Needed: the lid of a small air chamber on top of a water valve. 900 a year.

Heights are from its joint face with the valve body, which is 50 mm square.
- It clamps a diaphragm's rim, 36.2 to 41.2 mm across. The rim is 2.5 mm thick free and wants about 20% squeeze.
- The diaphragm's fold is 37.8 mm across at its foot and rises to 5.2 mm.
- Its pad, 26 mm across, must rest at 1.8 mm and moves down from there. Air has to reach the whole pad at once.
- A spring of 5.2 mm outside diameter stands on the pad and is 8 mm long at rest; the cover holds its upper end.
- Air comes through an M5 elbow barb with an 8 mm square body.
- Four M4 screws on a 39 mm square, with 9 mm washers, hold the whole valve together. Each carries about 200 N from the water side.
- Air at 0.3 bar, damp surroundings.

Everything here is shape: groove, chamber, spring pocket, stops and air port. An injection moulding in PP-GF30 gives them in one shot, and 900 a year justifies the tool.

The flange is 4 mm thick. Under a washer 200 N makes about 4 MPa, which the plastic bears. The groove is 2 mm deep, so the rim is squeezed by 20%. The chamber roof is at 5.5 mm, just above the fold, which keeps dead air volume small.

Three pins reach down to 1.8 mm as stops for the pad and let the air pass between them. They stand at 30°, 150° and 270°, clear of the port at 90°.

The spring's pocket is 6.4 mm wide and ends at 9.8 mm, in a small dome on the crown. The port sits 12 mm off centre in a 12 mm boss, bored 6.4 mm for an M5 brass insert, since a thread cut in the plastic would wear.

The dome and the boss stand close together: an open slot between them would be 3.4 mm deep and narrow from 0.75 mm to nothing, and so thin an edge of steel in the mould would soon break. A web 6 mm wide therefore fills the slot up to the dome's top at 11.8 mm, which leaves about 2 mm of steel on each side of it.

The model, in CadQuery:

```python
"""Air cover. Its joint face with the valve body lies at z = 17.5, so heights here are 17.5 mm more than those from that face."""

from math import radians, tan
import cadquery as cq

DRAFT = 1
CLEAR = {3: 3.4, 4: 4.5, 6: 6.6}
VALVE_W = 50
VALVE_CORNER = 5.5
VALVE_SCREWS = 39
WALL = 2.5
ROOT = 0.6
PORT_INSERT_D = 6.4
PORT_BOSS = 12
PORT_WEB = 6  # between the spring's dome and the port's boss
BODY_H = 17.5
AIR_PAD_Z = 19.3
BEAD_R = 20.9
BEAD_H = 2
LID_FLANGE, LID_R = 21.5, 19.2  # the cover's room clears the diaphragm's fold
LID_Z, LID_TOP, POCKET_D, POCKET_Z, REST_R, BARB_Y, BARB_Z = 23, 25.5, 6.4, 27.3, 9.5, 12, 30.5  # air cover


def lean(height):
    return height * tan(radians(DRAFT))


def turned(*points):
    """Revolves a half section of (r, z) or (r, z, corner radius) points about z."""
    outline = [p[:2] for p in points]
    section = cq.Sketch().polygon(outline + outline[:1])
    for r, z, radius in (p for p in points if len(p) == 3):
        section = section.reset().vertices(cq.NearestToPointSelector((r, z, 0))).fillet(radius)
    return cq.Workplane("XZ").placeSketch(section.reset()).revolve(360, (0, 0, 0), (0, 1, 0))


crown = turned((0, LID_FLANGE), (LID_R + 3, LID_FLANGE), (LID_R + 1.5, LID_TOP), (POCKET_D / 2 + WALL, LID_TOP, WALL / 2),
               (POCKET_D / 2 + 2, POCKET_Z + 2), (0, POCKET_Z + 2))
room = turned((0, BODY_H), (BEAD_R, BODY_H), (BEAD_R, BODY_H + BEAD_H), (LID_R, BODY_H + BEAD_H), (LID_R - 0.5, LID_Z, ROOT),
              (POCKET_D / 2 + lean(POCKET_D), LID_Z), (POCKET_D / 2, POCKET_Z, ROOT), (0, POCKET_Z))
boss = cq.Solid.makeCone(PORT_BOSS / 2 + 0.3, PORT_BOSS / 2, BARB_Z - LID_Z, pnt=cq.Vector(0, BARB_Y, LID_Z))

# fills the slot between dome and boss, which would need a knife edge in the mould
web = (
    cq.Workplane("XY", origin=(0, BARB_Y / 2, LID_Z))
    .rect(PORT_WEB, BARB_Y)
    .extrude(POCKET_Z + 2 - LID_Z, taper=DRAFT)
)

# stops for the diaphragm's pad
rest = cq.Solid.makeCone(1.2, 1.4, LID_Z - AIR_PAD_Z)
rests = (
    cq.Workplane("XY", origin=(0, 0, AIR_PAD_Z))
    .polarArray(REST_R, 30, 360, 3)
    .eachpoint(lambda loc: rest.moved(loc), useLocalCoordinates=True)
)

port = cq.Workplane("XY", origin=(0, BARB_Y, LID_Z)).circle(PORT_INSERT_D / 2).extrude(BARB_Z - LID_Z)
screws = (
    cq.Workplane("XY")
    .rarray(VALVE_SCREWS, VALVE_SCREWS, 2, 2)
    .circle(CLEAR[4] / 2)
    .extrude(BARB_Z)
)

cover = (
    cq.Workplane("XY", origin=(0, 0, BODY_H))
    .placeSketch(cq.Sketch().rect(VALVE_W, VALVE_W).vertices().fillet(VALVE_CORNER).reset())
    .extrude(LID_FLANGE - BODY_H, taper=DRAFT)
    .union(crown)
    .union(cq.Workplane(obj=boss))
    .union(web)
    .cut(room)
    .union(rests)
    .cut(port)
    .cut(screws)
)

result = cover
```
